Design the front leg of a 10 kg drone that lands vertically on rough ground. Two are fitted to each aircraft, so we need 1,000 a year.

The leg slides up into a socket in the belly, which leans 48° from the vertical. The socket has a bore of 16.3 mm, grips over 62 mm and ends at a stop 297 mm above the ground, measured on its axis. An M3 cross bolt passes through it 36 mm from the stop. At the bottom sits a domed rubber foot, bought to suit the leg's end; the centre of its dome, level with that end, is 9 mm above the ground.

Each leg carries 39 N at rest. At a touchdown of 1 m/s it has to absorb 2 J at the foot and spring back straight. Crews will swap bent ones in the field, so keep it light and simple.

The heights fix the length: (297 - 9) / cos 48° = 430 mm. With 62 mm gripped, 368 mm is free to bend.

The leg is a spring, so the alloy matters more than the section. In 16 x 1 mm tube, 2 J needs 151 N across the leg and bends it 26 mm. The moment at the socket's mouth is 151 x 0.368 = 56 N m, on 166 mm³: 334 MPa. Aluminium 7075-T6 yields near 500 MPa and springs back. In 6063-T6, which yields near 215 MPa, it would stay bent. Even a 2 mm wall would still see about 260 MPa, at nearly twice the mass.

So the leg is 7075-T6 tube, sawn to length, about 57 g. A 3.4 mm hole goes through both walls 36 mm from the top, for the cross bolt. It lies inside the socket, away from the mouth where the moment peaks. The open lower end takes the foot's plug.

The part in FreeCAD (millimetres):

```python
"""Front leg."""

import FreeCAD as App
import Part
from FreeCAD import Vector

LEG_WALL = 1
FRONT_LEG_D = 16
FRONT_LEG_L = 430
FRONT_LEG_BOLT = 36
CLEAR = {2: 2.4, 2.5: 2.9, 3: 3.4, 4: 4.5}


def peg(d, a, b):
    """A cylinder from a to b."""
    way = Vector(*b) - Vector(*a)
    return Part.makeCylinder(d / 2, way.Length, Vector(*a), way)


d = FRONT_LEG_D
length = FRONT_LEG_L
bolt = FRONT_LEG_BOLT

part = Part.makeCylinder(d / 2, length, Vector(0, 0, -length))
part = part.cut(Part.makeCylinder(d / 2 - LEG_WALL, length, Vector(0, 0, -length)))
part = part.cut(peg(CLEAR[3], (0, -d, -bolt), (0, d, -bolt)))

result = part
Part.show(result)
```
